In a robot's elbow, a belt pulley has to drive the hollow input of a reducer that lies some way in front of it. Your part joins the two and runs in a ball bearing.

Measure from the reducer's input face. That input is 100 mm across and has six M4 threads on an 86 circle. The bearing, 70 × 90 × 10, sits from 96 to 106 mm; its outer ring is held in the housing. The pulley's hub comes up against the inner ring at 106. It has a 70.12 mm recess, 3 deep, to centre it, and six M3 screws on a 63 circle that reach 9.7 mm into your part.

A cable tube of 52 mm outside diameter passes through the middle and must not touch. Speed is up to 2,500 rpm, torque 6.4 N m at peak, and the reducer warms everything. 400 a year.

Torque is small, but the part turns fast and must run true. I turn it from 6061-T6 hollow bar, which is light and wastes little metal on a 56 mm bore. The bore leaves 2 mm all round the cable tube.

At the reducer a 106 mm flange, 10 thick, has a recess 2 deep that fits over the 100 mm input and centres the sleeve. That leaves 8 mm under the screw heads. The body behind it is 75 mm across. That leaves 2 mm beside the M4 heads, and makes a 2.5 mm shoulder for the bearing's inner ring.

The last 13 mm are turned to 70.01: ten for the bearing and three to centre the pulley. There the wall is 7 mm, enough for M3 threads 11 deep with 2 mm of metal on each side.

Warm aluminium grows more than the steel ring, about 0.03 mm over 40 degrees, and tightens the bearing. It must therefore be ordered with C3 clearance.

The part in CadQuery (millimetres):

```python
"""J4 sleeve."""

import math
import cadquery as cq

JOURNAL = 0.01
PILOT = 2  # depth of a centring recess in a wheel
LEAD_IN = 0.5  # chamfer on seats and spigots
PITCH = {3: 0.5, 4: 0.7, 5: 0.8, 6: 1, 8: 1.25, 10: 1.5, 12: 1.75}
CLEARANCE = {3: 3.4, 4: 4.5, 5: 5.5, 6: 6.6, 8: 9, 10: 11, 12: 13.5}
POINT = 0.3  # a drill's point, in diameters

# strain wave reducer, large-bore hollow unit 40
SW4_INPUT, SW4_BORE = 100, 56
SW4_INPUT_Z = -38 - 6
SW4_INPUT_BOLTS = (86, 6, 4)  # circle, count, size

BEARING_BORE = 70  # 6814
RIM_T = 1.5
J4_LARGE_FACE = 15.8
J4_X = (-228, -52)
J4_SEAT_X = -202
J4_PILOT = 3
J4_SLEEVE_L, J4_SLEEVE_D, J4_SLEEVE_FLANGE = J4_X[1] - J4_SEAT_X + SW4_INPUT_Z + J4_PILOT, 75, 8
J4_PULLEY_HUB = 11
J4_PULLEY_L = J4_PULLEY_HUB + RIM_T + J4_LARGE_FACE
J4_PULLEY_SCREWS = (63, 6, 3)  # circle, count, size
J4_PULLEY_SCREW_L = 35

# the turned blank, as (radius, z) corners
flange_r = SW4_INPUT / 2 + 3
journal_r = (BEARING_BORE + JOURNAL) / 2
journal_z = J4_SLEEVE_L - J4_PILOT - 10
sleeve = (
    cq.Workplane("XZ")
    .polyline([
        (flange_r - LEAD_IN, -PILOT),
        (flange_r, -PILOT + LEAD_IN),
        (flange_r, J4_SLEEVE_FLANGE),
        (J4_SLEEVE_D / 2, J4_SLEEVE_FLANGE),
        (J4_SLEEVE_D / 2, journal_z),
        (journal_r, journal_z),
        (journal_r, J4_SLEEVE_L - LEAD_IN),
        (journal_r - LEAD_IN, J4_SLEEVE_L),
        (SW4_BORE / 2, J4_SLEEVE_L),
        (SW4_BORE / 2, 0),
        (SW4_INPUT / 2, 0),
        (SW4_INPUT / 2, -PILOT),
    ])
    .close()
    .revolve(360, (0, 0, 0), (0, 1, 0))
)

# clearance holes for the screws into the reducer's input
pcd, count, size = SW4_INPUT_BOLTS
sleeve = (
    sleeve.copyWorkplane(cq.Workplane("XY", origin=(0, 0, J4_SLEEVE_FLANGE)))
    .polarArray(pcd / 2, 180 / count, 360, count)
    .circle(CLEARANCE[size] / 2)
    .cutBlind(-J4_SLEEVE_FLANGE)
)

# blind threads for the pulley's screws
pcd, count, size = J4_PULLEY_SCREWS
grip = J4_PULLEY_L - J4_PILOT  # from the head to the start of the thread
thread_depth = math.ceil(J4_PULLEY_SCREW_L - grip + 1.6 * PITCH[size])
drill_depth = thread_depth + math.ceil(2 * PITCH[size])
r, core = size / 2, (size - PITCH[size]) / 2
thread = (
    cq.Workplane("XZ")
    .polyline([
        (0, -drill_depth - 2 * core * POINT),
        (core, -drill_depth),
        (core, -thread_depth),
        (r, -thread_depth),
        (r, 0.5),
        (0, 0.5),
    ])
    .close()
    .revolve(360, (0, 0, 0), (0, 1, 0))
    .val()
)
threads = (
    cq.Workplane("XY", origin=(0, 0, J4_SLEEVE_L))
    .polarArray(pcd / 2, 180 / count, 360, count)
    .eachpoint(lambda loc: thread.moved(loc))
)

result = sleeve.cut(threads)
```
